Rollers of this kind press a rubber track onto the ground under a 620 kg machine; on a kerb one of them may carry half of it, 3.0 kN, in mud and water. Measured from the roller's middle, the belt has guide lugs from 15 to 39 mm on each side, 22 mm high, and its inner face lies 50 mm below the roller's axis. Two 6004 bearings (20 × 42 × 12 mm) stand on the 20 mm ends of a 25 mm axle with their outer faces 68 mm from the middle, fixed dirt caps begin at 70.6 mm, the side plates are 148 mm apart, and 40 rollers are needed a year.

Everything here is round about one axis, and both bearing seats must be true to the treads. I turn it from C45 bar in two set-ups and zinc it, with the seats masked.

The roller is 100 mm in diameter and 140 mm long. It carries the belt on two treads, each 28 mm wide, outside the lugs. Between them a waist of 52 mm diameter runs 42 mm to each side, which clears the lugs by 3 mm at the sides and 2 mm at their tips.

A 36 mm bore passes the axle and leaves a shoulder for each bearing, with an 8 mm wall under the waist. The treads' middles lie only 6 mm inboard of the bearings' middles, so 3.0 kN bends the waist by about 9 Nm, or 1 MPa.

The bearings sit 2 mm inside the ends. Each end face then runs 0.6 mm from its cap, a narrow way for dirt.

CAD program (build123d, mm):

```python
"""Track roller."""

from build123d import *

UP = (0, 0, 1)
SEAT = 0.01
BEARINGS = {"6004": (20, 27, 42, 12), "6805": (25, 28.8, 37, 7), "6804": (20, 23.8, 32, 7), "6803": (17, 19.9, 26, 5)}  # bore, inner ring, outside, width
ROLLER_D = 100
ROLLER_W = 140
WAIST = (26, 42)
BEARING_IN = 2


def spot(place, *point):
    return tuple((place * Pos(*point)).position)


def aim(place, way):
    return tuple(Vector(spot(place, *way)) - place.position)


def shape(corners, plane=Plane.XY):
    """A sketch through corners (u, v), or (u, v, radius)."""
    with BuildSketch(plane) as sketch:
        Polygon(*[c[:2] for c in corners], align=None)
        for c in corners:
            if len(c) > 2 and c[2]:
                fillet(sketch.vertices().sort_by_distance((c[0], c[1], 0))[0], c[2])
    return sketch.sketch


def turned(profile, place=Location(), mode=Mode.ADD):
    """Revolves corners (r, z) about the z of place."""
    revolve(place * shape(profile, Plane.XZ), Axis(place.position, aim(place, UP)), mode=mode)


def bearing_bore(width):
    """The inside of a roller or hub: a 6004 seat at each end."""
    _, _, outside, deep = BEARINGS["6004"]
    half = [(outside / 2 + 0.5, width / 2), ((outside - SEAT) / 2, width / 2 - 0.5), ((outside - SEAT) / 2, width / 2 - BEARING_IN - deep), (18, width / 2 - BEARING_IN - deep)]
    return half + [(r, -z) for r, z in half[::-1]]


half = [WAIST, (ROLLER_D / 2, WAIST[1]), (ROLLER_D / 2, ROLLER_W / 2 - 2), (ROLLER_D / 2 - 2, ROLLER_W / 2)]
with BuildPart() as part:
    turned([(r, -z) for r, z in half[::-1]] + half + bearing_bore(ROLLER_W))

result = part.part
```
